A service platform high on a welding gantry needs its walking surface. It lies on a welded frame of 60 mm wide steel tubes, 1,180 mm long and 950 mm wide over all, with one cross tube in the middle; this leaves two openings of 500 by 830 mm. Guard rail uprights, 30 mm across, will be welded to its top with their centres 22 to 40 mm in from the edges. One fitter with tools, 1,500 N, may stand anywhere. The platform is indoors, among welding fume and dust. We need 40 a year.

The surface has to bridge 500 mm between tubes and give the guard rail something to be welded to. A grating would let dust through but offers the uprights no continuous footing, so this is a chequer plate of S235, laser-cut and welded to the frame.

It is 1,180 by 950 mm, flush with the frame's outside, so the uprights near its edge stand above the tubes. Thickness follows from the load in mid-opening. For a strip 300 mm wide, held at both ends, the moment is 1,500 x 500 / 8 = 94 N m. At 4 mm that gives 117 N/mm², half the yield. At 3 mm it would be 208, too close to 235. The plate weighs 37 kg, 2 kg of it the pattern. It needs no holes, since everything on it is welded.

On a smooth top a fitter can slip in the welding dust, so the plate lies pattern up. Bars 30 mm long and 8 mm wide stand 1.5 mm above the full 4 mm, at a pitch of 40 mm, each turned across its neighbours. The strength worked out above leaves them out. They are ground off for 10 mm round the five uprights and the two gussets that brace the platform to the gantry's beam, and along the edge that is welded there, so that all these welds lie on flat steel. The pattern is rolled into the stock, and may fall anywhere on the cut plate.

CAD program (build123d, mm):

```python
"""Platform deck."""

from build123d import *

UP, DOWN = (Align.CENTER, Align.CENTER, Align.MIN), (Align.CENTER, Align.CENTER, Align.MAX)
DECK = (1180, 950)
DECK_T = 4  # without the pattern
BAR, BAR_PITCH, BAR_ROOM = (30, 8, 1.5), 40, 24  # the chequer plate's raised bars; the room is from a bar's middle to a piece welded on top
UPRIGHTS, UPRIGHT_D = [(22, 22), (1142, 38), (1158, 928), (442, 928), (22, 772)], 30
GUSSET_L, GUSSET_T, GUSSET_Y = 310, 10, (85, 705)
WELDED_ON = [(x - UPRIGHT_D / 2, x + UPRIGHT_D / 2, y - UPRIGHT_D / 2, y + UPRIGHT_D / 2) for x, y in UPRIGHTS] + [(0, GUSSET_L, y - GUSSET_T / 2, y + GUSSET_T / 2) for y in GUSSET_Y]


def drill(places, d, depth):
    with Locations(*places):
        Cylinder(d / 2, depth, align=DOWN, mode=Mode.SUBTRACT)


def pierce(places, d, thickness):
    """Holes through a plate that lies on z = 0."""
    drill([Pos(place.position.X, place.position.Y, thickness) for place in places], d, thickness)


def prism(points, start, end, at=Pos(), mode=Mode.ADD):
    plane = Plane(at * Pos(0, 0, start))
    with BuildSketch(plane) as outline:
        Polygon(*points, align=None)
    extrude(outline.sketch, end - start, dir=plane.z_dir, mode=mode)


def between(x0, x1, y0, y1):
    return [(x0, y0), (x1, y0), (x1, y1), (x0, y1)]


def blank(outline, thickness, *holes):
    with BuildPart() as part:
        prism(outline, 0, thickness)
        for places, d in holes:
            pierce(places, d, thickness)
    return part.part


def bar_places():
    """Each bar is turned across its neighbours; none lies where a piece is welded on."""
    columns, rows = [side // BAR_PITCH for side in DECK]
    places = []
    for i in range(columns):
        for j in range(rows):
            x = DECK[0] / 2 + (i - (columns - 1) / 2) * BAR_PITCH
            y = DECK[1] / 2 + (j - (rows - 1) / 2) * BAR_PITCH
            if not any(x0 - BAR_ROOM < x < x1 + BAR_ROOM and y0 - BAR_ROOM < y < y1 + BAR_ROOM for x0, x1, y0, y1 in WELDED_ON):
                places.append(Pos(x, y, DECK_T) * Rot(0, 0, 45 if (i + j) % 2 else -45))
    return places


with BuildPart() as deck:
    add(blank(between(0, DECK[0], 0, DECK[1]), DECK_T))
    with Locations(*bar_places()):
        Box(*BAR, align=UP)

result = deck.part
```
